Where the tool shaft leaves the underside of a robot's arm, a wiper has to keep it clean. You're designing the wiper's holder, 300 a year.

The shaft is a ball spline's, Ø20, with two lengthwise grooves 2.8 mm wide and 1.1 mm deep that run through the wiper. It slides at up to 1 m/s and turns. The wiper is a bought seal in a steel case, Ø28 × 5 mm, a press fit; it must be changeable from below.

The holder goes on the arm's lid. Take the lid's seat face as zero. A Ø34 bore there, 4 mm deep, is on the shaft's axis, and a pulley turns 1 mm above the bore's far end. Three M3 threads lie on Ø43. Behind the seat the lid has a 7 mm high belly that ends in an arc of Ø55, and the holder shouldn't hang lower than that, screw heads included.

Everything that matters is round and concentric, so I turn it from 6061 bar and drill it afterwards. The flange is Ø54 × 7 mm, 0.5 mm clear of the arc and flush with the belly.

The wiper must run true to the shaft, so a spigot finds the lid's bore: Ø34 less 0.03 mm, and only 2 mm high, which keeps it 3 mm from the pulley. The wiper's seat is bored from below, 5 mm deep. Behind it the bore narrows to 21 mm, which stops the case and leaves the shaft 0.5 mm all round.

The wiper's round lip cleans only the shaft's outside: it can't reach the floor of the grooves, 1.1 mm down, so they carry dust past it. A fixed lip can't follow them, since the shaft turns. The spline's nut, higher in the arm, must therefore be ordered with end seals that fit the grooves and turn with the shaft; the holder stays as it is.

The M3 heads sit in counterbores 3.2 mm deep, 0.2 mm below the surface. Between counterbore and wiper seat 4.5 mm of metal remains, so pressing the case in doesn't distort the screw holes. The lower edge has a 1 mm chamfer.

CAD program (FreeCAD, mm):

```python
"""Quill collar."""

import math
import FreeCAD as App
import Part
from FreeCAD import Vector

LEAD_IN = 0.5
PILOT_PLAY = 0.03
CLEAR = {3: 3.4, 4: 4.5, 5: 5.5, 6: 6.6, 8: 9, 10: 11}
HEAD_D = {3: 5.5, 4: 7, 5: 8.5, 6: 10, 8: 13, 10: 16}
CENTRE = [(0, 0)]


def circle_of(count, pcd):
    turns = [math.radians(360 * k / count) for k in range(count)]
    return [(pcd / 2 * math.cos(t), pcd / 2 * math.sin(t)) for t in turns]


BELLY_H = 7
COLLAR_OD, COLLAR_SPIGOT, COLLAR_SPIGOT_H, COLLAR_BORE, COLLAR_PCD, COLLAR_CBORE = 54, 34, 2, 21, 43, 3.2
WIPER_D = 28
WIPER_H = 5


def turned(profile):
    """Revolves an outline of (diameter, z) about z."""
    points = [Vector(d / 2, 0, z) for d, z in profile]
    outline = Part.Face(Part.makePolygon(points + points[:1]))
    return outline.revolve(Vector(0, 0, 0), Vector(0, 0, 1), 360)


def hole(d, z0, z1, at=CENTRE):
    return [Part.makeCylinder(d / 2, z1 - z0, Vector(x, y, z0)) for x, y in at]


def seat(d, mouth, floor):
    """A bore with a lead-in chamfer at its mouth."""
    way = math.copysign(1, floor - mouth)
    return turned([(0, mouth), (d + 2 * LEAD_IN, mouth), (d, mouth + way * LEAD_IN), (d, floor), (0, floor)])


spigot = COLLAR_SPIGOT - PILOT_PLAY
part = turned([(COLLAR_BORE, -BELLY_H), (COLLAR_OD - 2, -BELLY_H), (COLLAR_OD, 1 - BELLY_H), (COLLAR_OD, 0), (spigot, 0), (spigot, COLLAR_SPIGOT_H - LEAD_IN),
               (spigot - 2 * LEAD_IN, COLLAR_SPIGOT_H), (COLLAR_BORE, COLLAR_SPIGOT_H)])
part = part.cut(seat(WIPER_D, -BELLY_H, WIPER_H - BELLY_H))
part = part.cut(hole(CLEAR[3], -BELLY_H, 0, circle_of(3, COLLAR_PCD)))
part = part.cut(hole(HEAD_D[3] + 0.5, -BELLY_H, COLLAR_CBORE - BELLY_H, circle_of(3, COLLAR_PCD)))

result = part.removeSplitter()
Part.show(result)
```
